Each leg of our six-legged robot has an upper link whose inner end must swing sideways and rock up and down. The swivel is the joint between that link and the body.

On the link's side there is a round bar, 3 mm thick, between two rails 7.2 mm apart and 4.4 mm high. On the body's side there is a boss, 6.6 mm across, with a bore square to the bar. Measured from the boss's face, the bore narrows from 3.67 to 3.55 mm and ends at a ledge 6 mm deep. Behind the ledge it is 4.7 mm wide for another 1.8 mm. The bar's axis lies 3.7 mm from the boss's face.

It swings 25 degrees each way and the link rocks about 18. With 10 N on a foot, the link pushes with up to 23 N along its length, pulls with 4 N or presses toward the boss with 17 N. Both joints go together by hand. We need 120,000 a year.

Both joints snap, so the piece is a clip on a split stem. Acetal suits it: it is springy and runs well as a journal.

The clip is 6 mm across and 6.8 mm wide, to fit between the rails. Its bore is 3.2 mm and its mouth 2.3 mm, so the 3 mm bar has to spring it open. The link's push goes into the back of the clip; only its slight pull loads the mouth.

The stem is 3.4 mm thick and tapers like its bore. A slit of 1.3 mm makes two prongs 5 mm long. Each has a barb that stands out 0.45 mm and must give 0.38 mm to pass the bore, at about 3 % strain. The barbs lie 6.2 mm from the collar, which leaves 0.2 mm of float over the ledge.

The tool opens along the clip's bore. Clip, slit and barbs then all form without a slide, which matters at 120,000 a year.

CAD program (build123d, mm):

```python
"""Swivel. A clip for a link's bar, on a split stem that snaps into the body's boss.

The origin lies on the bar's axis, and z runs along the stem to its tip; the boss's face is at z = 3.7.
"""

from build123d import *

DRAFT = 0.6
PLAY = 0.2
SWIVEL_D, SWIVEL_TAPER, SWIVEL_COLLAR, SWIVEL_SEAT = 3.4, 0.06, 3.6, 6.2  # stem and bore taper alike
SWIVEL_SLIT, SWIVEL_PRONG, SWIVEL_BARB, SWIVEL_TIP = 1.3, 5, 0.45, 1.5  # each barb gives 0.38 to pass the bore, at 3 % of strain
BAR_D = 3.0
CLIP_W = 6.8
SWIVEL_MOUTH = 2.3


def polygon(points, radius=0):
    face = Face(Wire.make_polygon(points))
    return face.fillet_2d(radius, face.vertices()) if radius else face


def oblong(x0, x1, y0, y1, radius=0):
    return polygon([(x0, y0), (x1, y0), (x1, y1), (x0, y1)], radius)


def disc(at, d):
    return Pos(*at) * Face(Wire.make_circle(d / 2))


def both_sides(points):
    """An outline that is symmetric about x, from its upper half."""
    return points + [(x, -y) for x, y in reversed(points) if y]


def prism(face, start, end, angle=0, on=Plane.XY):
    """The face at height start, drawn to end; it narrows by angle, or widens if that is negative."""
    way = 1 if end > start else -1
    solid = Solid.extrude(Pos(0, 0, start) * face, (0, 0, end - start))
    if angle:
        sides = [f for f in solid.faces() if abs(f.normal_at().Z) < 0.5]
        solid = solid.draft(sides, Plane((0, 0, start), z_dir=(0, 0, way)), angle)
    return on * solid


def slab(face, half, angle=DRAFT, mode=Mode.ADD, on=Plane.XY):
    """Drafted both ways from the parting plane."""
    add(prism(face, 0, half, angle, on) + prism(face, 0, -half, angle, on), mode=mode)


def turned(profile, mode=Mode.ADD, on=Plane.XY):
    """A body of revolution about the plane's normal, from (radius, height) points."""
    add(on * Solid.revolve(Plane.XZ * polygon(profile), 360, Axis.Z), mode=mode)


def clip_mouth(width, length=3):
    """The way into a snap clip, along x from its bar, with a lead-in."""
    return polygon(both_sides([(0, width / 2), (1.5, width / 2), (length, width / 2 + 0.5 * (length - 1.5))]))


r, barb = SWIVEL_D / 2, SWIVEL_COLLAR + SWIVEL_SEAT
with BuildPart() as swivel:
    slab(disc((0, 0), 6), CLIP_W / 2, on=Plane.XZ)
    turned([(0, 2.4), (2.8, 2.4), (2.8, SWIVEL_COLLAR), (r + SWIVEL_TAPER, SWIVEL_COLLAR), (r, barb), (0, barb)])
    for way in (-1, 1):  # each barb is round like the stem, and stands out to its own side
        turned([(0, barb), (r, barb), (r, barb + 0.3), (r - 0.65, barb + SWIVEL_TIP), (0, barb + SWIVEL_TIP)], on=Plane((way * SWIVEL_BARB, 0, 0)))
    slab(oblong(-SWIVEL_SLIT / 2, SWIVEL_SLIT / 2, barb - SWIVEL_PRONG, barb + 3, 0.4), 2.5, -DRAFT, Mode.SUBTRACT, Plane.XZ)
    slab(disc((0, 0), BAR_D + PLAY), CLIP_W / 2, -DRAFT, Mode.SUBTRACT, Plane.XZ)
    slab(clip_mouth(SWIVEL_MOUTH), CLIP_W / 2, -DRAFT, Mode.SUBTRACT, Plane.XZ)

result = swivel.part
```
